Each outer thruster of an underwater vehicle hangs between two decks on a pair of supports, one above and one below; at eight a vehicle, that is 400 a year. The thruster has a seat 5.5 mm wide, 16 mm from its axis, with an M3 thread 20 mm from the propeller's middle; the seat is open toward the propeller and ends 33.25 mm from its middle, in corners of 2.25 mm radius.

The deck's near face is 58 mm from the axis. The deck is 12 mm thick, its opening will be cut to suit, and the screw's washer sits 4.4 mm below its far face. Besides 24 N of thrust, allow for a hand pushing sideways with 100 N on the thruster's nose, 100 mm from the propeller's middle. It works in sea water.

I want one screw to clamp thruster, support and washer in a line, metal on metal, so the plastic deck can't creep loose. The strut is therefore a bar with a hole right along it: 58 + 12 - 4.4 - 16 = 49.6 mm long, sawn from round-edged 20 × 5 mm 6061 flat bar, drilled from both ends and anodised.

The hand sets the width. It twists each strut with 50 N × 77 mm = 3.9 N m, or 3,850/(0.28 × 20 × 5²) = 27.5 MPa of shear, and up to 27.5 × 5/4/0.8 ≈ 43 MPa in the thin metal over the hole. The same 50 N bends it over 42 mm: 2,100/81 ≈ 26 MPa. All are far below yield.

The 3.4 mm hole sits 3 mm off the bar's middle, which moves the bar away from the propeller. It leaves 0.8 mm of metal on each flat.

The part in OpenSCAD (millimetres):

```openscad
// Strut. Goes in through a slot of the deck, so that a thruster comes out with the frame left whole.
// z = 0 is the floor of the thruster's seat, 16 mm from its axis, and z runs out to the washer; the screw is at x = 0, and x points away from the propeller.

$fn = 96;

DECK_T = 12;
GAP = 116;
SINK = 4.4;  // depth of the M3 counterbore in the deck
STRUT_T = 5;
STRUT_R = 2;
STRUT_SEAT = 16;
STRUT_W = 20;  // wide enough to bear a hand on the pod's nose
STRUT_SHIFT = 3;  // set off from the propeller
STRUT_L = GAP / 2 + DECK_T - SINK - STRUT_SEAT;  // through the deck to its washer, so that the screw clamps metal
CLEAR = 3.4;  // M3
eps = 0.01;

module pad(length, width, r) {
    offset(r = r)
        square([length - 2 * r, width - 2 * r], center = true);
}

module blade() {
    difference() {
        linear_extrude(STRUT_L)
            translate([STRUT_SHIFT, 0])
                pad(STRUT_W, STRUT_T, STRUT_R);
        translate([0, 0, -eps])
            cylinder(d = CLEAR, h = STRUT_L + 2 * eps);
    }
}

blade();
```
